Please design the corner upright of the robot's welded centre frame. Four go into each robot, one at each corner, so 80 a year.

Heights are from its lower end; the frame is 420 mm high there. Tubes 30 mm square meet its two inner faces. Those along the robot have their middles at 15 and 270 mm, those across it at 15, 310 and 405 mm. Flat 2 mm covers lie against the two outer faces. Each is held by M5 screws on the face's middle line at 60, 210 and 360 mm, and comes off for service from outside only.

The wheels' subframe pushes inward on the cross tube at 405 mm. Over bumps that puts 600 N on each upright, and the lengthwise tube at 270 mm holds it back. The frame lives outdoors in rain and mud and isn't painted.

The load bends the post over the 135 mm between the push and the upper lengthwise tube: 600 N x 135 mm = 81 N m. Square tube of 30 x 30 x 2 has a section modulus of about 1,870 mm³ with its rounded corners, so the stress is 43 MPa. It also matches the tubes that meet it, so the faces are flush for welding.

Stainless 304 needs no paint and welds well by TIG. The post is sawn to 420 mm and its open ends are deburred.

A 2 mm wall holds only two and a half turns of an M5 thread, and nobody can reach a nut inside. Each outer face therefore gets three 7 mm holes for blind rivet nuts, opened to 8 mm at the surface so that the heads sink in and the covers lie flat. They are drilled after welding, which would otherwise pull them out of line. With holes on two neighbouring faces, the same post serves all four corners by being turned.

The model, in CadQuery:

```python
"""Frame post."""

import cadquery as cq

RIVET_NUT = {4: (6, 7, 9), 5: (7, 8, 10), 6: (9, 10, 11)}  # body, small countersunk head, length as set
TUBE, WALL, TUBE_R = 30, 2, 3
FRAME_LOW = 110
FRAME_TOP = 530
PANEL_SCREW_Z = (170, 320, 470)


def box_tube(width, height, length):
    inside = (
        cq.Workplane("XY")
        .rect(width - 2 * WALL, height - 2 * WALL)
        .extrude(length)
        .edges("|Z")
        .fillet(TUBE_R - WALL)
    )
    return cq.Workplane("XY").rect(width, height).extrude(length).edges("|Z").fillet(TUBE_R).cut(inside)


body, head, _ = RIVET_NUT[5]
spots = [(0, z - FRAME_LOW) for z in PANEL_SCREW_Z]

result = (
    box_tube(TUBE, TUBE, FRAME_TOP - FRAME_LOW)
    .copyWorkplane(cq.Workplane("YZ", origin=(TUBE / 2, 0, 0)))
    .pushPoints(spots)
    .cskHole(body, head, 90, depth=2 * WALL)
    .copyWorkplane(cq.Workplane("XZ", origin=(0, -TUBE / 2, 0)))
    .pushPoints(spots)
    .cskHole(body, head, 90, depth=2 * WALL)
)
```
